Each front caster of a warehouse vehicle needs a seat in the corner between a cross member and the side wall, 600 a year. With the swivel axis as datum, x outward and y toward the vehicle's end, the cross member's face lies at y −85 mm and the wall's at x +94; the caster's 100 × 80 mm plate bolts on below with M8 screws at 80 × 60 mm, a 40 mm square hood post stands above at (−30, +55), and a laser scanner with M4 holes at 44 × 44 mm sits at (+52, +80). The caster pushes up with 450 N, 25 mm off its axis, and a foot on the hood presses the post down with 970 N, acting 55 mm beyond the post's centre.

Everything here bolts to one level, so a flat plate of S235 steel, cut by laser and tapped, is enough. It is welded to the cross member and the wall.

The thickness is 8 mm, which gives the caster's M8 screws one diameter of thread without nuts. The foot load governs strength. If the cross member's edge held the plate alone, 970 N × 195 mm = 189 Nm on a section 151 mm wide would give 117 MPa, half the yield. The wall's weld takes a share of that.

Two 20 mm tabs fit slots in the cross member and set the position before welding. The corner where both neighbours meet is cut off by 8 mm, clear of their weld. Toward the vehicle's end a tongue 62 mm wide runs out under the scanner. The post's screw passes through a 9 mm hole. All holes go straight through, so the same plate turned over serves the other side.

The model, in CadQuery:

```python
"""Caster seat."""

import cadquery as cq

CLEAR = {3: 3.4, 4: 4.5, 5: 5.5, 6: 6.6, 8: 9}
HALF_W = 300
SKIN = 3
TUB_T = 3
WALL_END = 386
WALL_X = HALF_W - SKIN  # outer face
CROSS_T = 4
CROSS_Y = 255
SEAT_T = 8
SEAT_X = 135
SEAT_END = 450
TAB_W = 20
SEAT_TAB_X = (150, 260)
POST_X = 170
POST_Y = 395
CASTER_X = 200
CASTER_Y = 340
CASTER_HOLES = (80, 60)
LIDAR_X = 252
LIDAR_Y = 420


def corner_plate(far_edge, t):
    """A plate in the corner of web and wall, with two tabs and a hole for a hood post. It is drawn about the caster's swivel axis, with x outward and y toward the vehicle's end; turned over, it serves the other side."""
    wall, middle = WALL_X - TUB_T, (-CASTER_X, -CASTER_Y, 0)
    # a third number rounds that corner
    points = [
        (SEAT_X, CROSS_Y),
        (wall - 8, CROSS_Y),
        (wall, CROSS_Y + 8),
        (wall, WALL_END),
        *far_edge,
        (SEAT_X, POST_Y + 22, 10),
    ]
    plate = (
        cq.Workplane("XY", origin=middle)
        .polyline([p[:2] for p in points])
        .close()
        .extrude(t / 2, both=True)
    )
    for x, y, r in (p for p in points if len(p) == 3):
        corner = cq.selectors.NearestToPointSelector((x - CASTER_X, y - CASTER_Y, 0))
        plate = plate.edges("|Z").edges(corner).fillet(r)

    tabs = (
        cq.Workplane("XY", origin=middle)
        .pushPoints([(x, CROSS_Y - CROSS_T / 2) for x in SEAT_TAB_X])
        .box(TAB_W, CROSS_T, t)
    )
    return (
        plate.union(tabs)
        .faces(">Z")
        .workplane(origin=(POST_X - CASTER_X, POST_Y - CASTER_Y, 0))
        .hole(CLEAR[8])
    )


x = LIDAR_X + 30
seat = (
    corner_plate([(x, WALL_END + 12), (x, SEAT_END, 6), (x - 62, SEAT_END, 6)], SEAT_T)
    .faces(">Z")
    .workplane(origin=(0, 0, 0))
    .rarray(*CASTER_HOLES, 2, 2)
    .hole(8)
    .faces(">Z")
    .workplane(origin=(LIDAR_X - CASTER_X, LIDAR_Y - CASTER_Y, 0))
    .rarray(44, 44, 2, 2)
    .hole(4)
)

result = seat
```
